Here is the piece between the robot's wrist and its air gripper. It hangs the gripper, closes the top of its cylinder and brings in the air at 5 bar.

All positions are from the wrist's axis. Above is a flat block, 64 mm wide, with M4 threads at ±22 across and ±9 front to back. Below is the gripper body, 28 × 22 mm on top, with an 18 mm bore on the axis and M3 threads at ±10.5 and ±7.5. An O-ring 15 × 1.5 mm is to seal the bore.

At rest the piston is pushed up against your part by a spring, and must stop 4.5 mm below the body's top. It touches with a raised land 8.6 mm in diameter, and air must still get at it. The 4 mm tube comes from the front left with an M5 elbow. The load is 127 N from the air, plus a 0.5 kg sprue. 300 a year.

Air and screws have to share one plate, so I lay out the passages first. An M5 port in the front edge meets a cross drilling from the left end, whose mouth is closed by an M3 plug. Both are 2.5 mm. They pass clear of all the screws.

From there a 2 mm hole goes down, 5.6 mm off the axis. Its edge is 4.6 mm out, just outside the piston's land of 4.3 mm radius, so the resting piston can't cover it.

A spigot of 17.9 mm, 4.5 mm long, centres the body and stops the piston. Its O-ring groove has a 15.6 mm root, which squeezes the cord by 20%, while the plate itself seats metal to metal.

The plate is 66 × 40 × 10 mm, so the M5 port keeps 2.5 mm of metal above and below. M3 heads are sunk 3.5 mm from above, so they stay 0.5 mm clear of the block. I mill it from 6061-T6 and anodise it.

The model, in FreeCAD:

```python
"""Gripper plate."""

import FreeCAD as App
import Part
from FreeCAD import Vector

PITCH = {3: 0.5, 4: 0.7, 5: 0.8, 6: 1, 8: 1.25, 10: 1.5, 14: 1.5, 16: 2, 20: 1.5, 25: 1.5, 35: 1.5}  # M14, M20, M25 and M35 are fine threads
CLEAR = {3: 3.4, 4: 4.5, 5: 5.5, 6: 6.6, 8: 9, 10: 11, 16: 17.5}  # ISO 273, medium
SINK = {3: 6.5, 4: 8, 5: 10, 6: 11, 8: 15, 10: 18}  # counterbores for ISO 4762
SUNK = {3: 3.5, 4: 4.5, 5: 5.5}
X, Y, Z = Vector(1, 0, 0), Vector(0, 1, 0), Vector(0, 0, 1)


def grid(first, second):
    return [(a, b) for a in first for b in second]


TOOL_SCREWS = grid((-22, 22), (-9, 9))
GRIP_PLATE, GRIP_PLATE_T, GRIP_SCREWS = ((-33, 33), (-24, 16)), 10, grid((-10.5, 10.5), (-7.5, 7.5))
GRIP_TOP = -GRIP_PLATE_T
GRIP_SPIGOT_D, GRIP_CROWN, PLATE_GROOVE = 17.9, GRIP_TOP - 4.5, (15.6, GRIP_TOP - 3.2, GRIP_TOP - 1.2)  # the plate's spigot centres the body and carries an O-ring 15 x 1.5
GRIP_PORT, GRIP_PORT_TAP = Vector(-27, GRIP_PLATE[1][0], -GRIP_PLATE_T / 2), 5.5
GRIP_PLUG, GRIP_PLUG_TAP, AIR_WAY, AIR_HOLE_X = Vector(GRIP_PLATE[0][0], 0, GRIP_PORT.z), 4, (2.5, 29), -5.6  # two crossing drillings, one plugged


def on_z(z, spots):
    return [Vector(x, y, z) for x, y in spots]


def facing(point, way):
    x_dir = Y if abs(way.x) > 0.9 else X
    return App.Placement(point, App.Rotation(x_dir, way.cross(x_dir), way, "ZXY"))


def panel(first, second, thickness, radius):
    """A plate below z = 0 with rounded corners."""
    box = Part.makeBox(first[1] - first[0], second[1] - second[0], thickness, Vector(first[0], second[0], -thickness))
    return box.makeFillet(radius, [e for e in box.Edges if e.BoundBox.ZLength > thickness / 2])


def turned(profile):
    """Revolves a list of (diameter, station) about the z axis."""
    points = [Vector(d / 2, 0, s) for d, s in profile]
    return Part.Face(Part.makePolygon(points + points[:1])).revolve(Vector(), Z, 360)


def drill(shape, points, way, diameter, depth):
    for point in points:
        tool = Part.makeCylinder(diameter / 2, depth)
        tool.Placement = facing(point, way)
        shape = shape.cut(tool)
    return shape


def tap(shape, points, way, size, depth):
    """A blind thread, with the core drilled three pitches deeper."""
    shape = drill(shape, points, way, size, depth)
    return drill(shape, points, way, size - PITCH[size], depth + 3 * PITCH[size])


def counterbore(shape, points, way, size, depth, sunk):
    shape = drill(shape, points, way, CLEAR[size], depth)
    return drill(shape, points, way, SINK[size], sunk)


plate = panel(*GRIP_PLATE, GRIP_PLATE_T, 3)
root, low, high = PLATE_GROOVE
spigot = turned([(0, GRIP_CROWN), (GRIP_SPIGOT_D, GRIP_CROWN), (GRIP_SPIGOT_D, low), (root, low), (root, high), (GRIP_SPIGOT_D, high), (GRIP_SPIGOT_D, GRIP_TOP), (0, GRIP_TOP)])
plate = plate.fuse(spigot).removeSplitter()
plate = drill(plate, on_z(0, TOOL_SCREWS), -Z, CLEAR[4], GRIP_PLATE_T)
plate = counterbore(plate, on_z(0, GRIP_SCREWS), -Z, 3, GRIP_PLATE_T, SUNK[3])
plate = tap(plate, [GRIP_PORT], Y, 5, GRIP_PORT_TAP)
plate = drill(plate, [GRIP_PORT], Y, *AIR_WAY)
plate = drill(plate, [GRIP_PLUG], X, 3, GRIP_PLUG_TAP)
plate = drill(plate, [GRIP_PLUG], X, *AIR_WAY)  # also the core of the plug's M3 thread
plate = drill(plate, [Vector(AIR_HOLE_X, 0, GRIP_CROWN)], Z, 2, GRIP_PLUG.z - GRIP_CROWN)

result = plate
Part.show(result)
```
